- Hangs a padlock hasp under the front edge of a bench's lid.
- Datum: the hasp's pin axis, at mid-width; y rearward, z up.
- Lid: ribbed below, with all edges level at z 3.6. Behind its 3.5 mm front skirt, the leaf meets only ribs at x 0 and ±33 and the screws' bosses. Two 4.8 mm screws go up into it at x ±33, y 10.5; their heads are 4 mm high.
- Pin: a 3 mm rivet with 84 mm between its heads.
- Hasp: 48 mm wide, curled round the pin. A rubber ring of 1.5 mm cord on each side of it must be squeezed by about a fifth, so that the hasp stays where it is put.
- Below: a fixed rail starts at y 7, its top at z −5 there and −3.7 at y 22, where it steps up to z 3.3.
- Load: 150 N downward on the pin when somebody forces the locked lid.
- Outdoors; 40,000 a year.

Two knuckles and a plate in one piece keep the pin's bores in line. The leaf is moulded in PP-GF30, which does not rust, with a short slide at each end for a bore.

The knuckles stand 50.4 mm apart. That leaves 1.2 mm beside the hasp for each 1.5 mm ring, a squeeze of 0.3 mm. Their outer faces are 84 mm apart, to suit the rivet. The bores are 3.1 mm beside the hasp and widen to 3.5 mm at the rivet's heads, so that the slides draw.

The plate is 3 mm thick and lies flat against the lid. Thicker would cost clearance: the screw heads already reach z −3.4, about 1 mm above the rail.

The pin pulls 10.5 mm in front of the screws. The screws and the lid's outer ribs stand right behind the knuckles, so the plate's middle helps little. The two strips of 16.8 mm, less their 5.4 mm holes, give 150 × 10.5/34 ≈ 46 MPa. PP-GF30 breaks at about 80 MPa, in hot sun at about 50, so a brief pull holds, with little to spare in the heat. The plate runs on to 19 mm behind the axis, so its rear edge props against the lid while the screws hold.

The part in FreeCAD (millimetres):

```python
"""Hasp leaf. Two knuckles on a plate that is screwed under the seat's front edge."""

import math

import FreeCAD as App
import Part
from FreeCAD import Vector

WALL = 3  # moulded wall
DRAFT = 0.6
CLEAR_D = 5.4
HASP_W = 48
HASP_PIN_HOLE = 3.1
RING_GAP = 1.2
KNUCKLE_L, KNUCKLE_W, KNUCKLE_DROP = 84, 7, 3.6
LEAF_D, LEAF_SCREW = 19, (33, 10.5)  # the knuckles' plate under the seat


def drafted_bore(d, depth, start, direction):
    """A round core that widens on its way from the start."""
    return Part.makeCone(
        d / 2,
        d / 2 + depth * math.tan(math.radians(DRAFT)),
        depth,
        Vector(*start),
        Vector(*direction),
    )


def drafted_block(x, y, length, width, depth):
    """A block centred on x, y that narrows on its way down from the top face."""
    x0, x1 = x - length / 2, x + length / 2
    y0, y1 = y - width / 2, y + width / 2
    d = depth * math.tan(math.radians(DRAFT))
    # a wedge narrows along its own Y, which is turned to point down
    block = Part.makeWedge(x0, 0, y0, y0 + d, x0 + d, x1, depth, y1, y1 - d, x1 - d)
    block.Placement = App.Placement(
        Vector(0, 0, KNUCKLE_DROP), App.Rotation(Vector(1, 0, 0), -90)
    )
    return block


LEAF_SCREWS = [(side * LEAF_SCREW[0], LEAF_SCREW[1]) for side in (-1, 1)]


def leaf_bore(side):
    return drafted_bore(HASP_PIN_HOLE, 70, (side * HASP_W / 2, 0, 0), (side, 0, 0))


inner, r = HASP_W / 2 + RING_GAP, KNUCKLE_W / 2
length = KNUCKLE_L / 2 - inner
middles = [side * (inner + length / 2) for side in (-1, 1)]

knuckles = []
for x in middles:
    knuckle = drafted_block(x, 0, length, KNUCKLE_W, KNUCKLE_DROP + r)
    # the two long edges at the bottom
    edges = [
        e
        for e in knuckle.Edges
        if e.CenterOfMass.z < -r + 0.01 and e.BoundBox.XLength > 1
    ]
    knuckles.append(knuckle.makeFillet(r - 0.3, edges))

# the plate, and the tabs that join it to the knuckles
front = r + 0.5
plate = drafted_block(0, (front + LEAF_D) / 2, KNUCKLE_L, LEAF_D - front, WALL)
tabs = [drafted_block(x, LEAF_D / 4, length, LEAF_D / 2, WALL) for x in middles]

leaf = plate.multiFuse(tabs + knuckles).removeSplitter()
for x, y in LEAF_SCREWS:
    leaf = leaf.cut(drafted_bore(CLEAR_D, WALL, (x, y, KNUCKLE_DROP), (0, 0, -1)))
for side in (-1, 1):
    leaf = leaf.cut(leaf_bore(side))

result = leaf.removeSplitter()
Part.show(result)
```
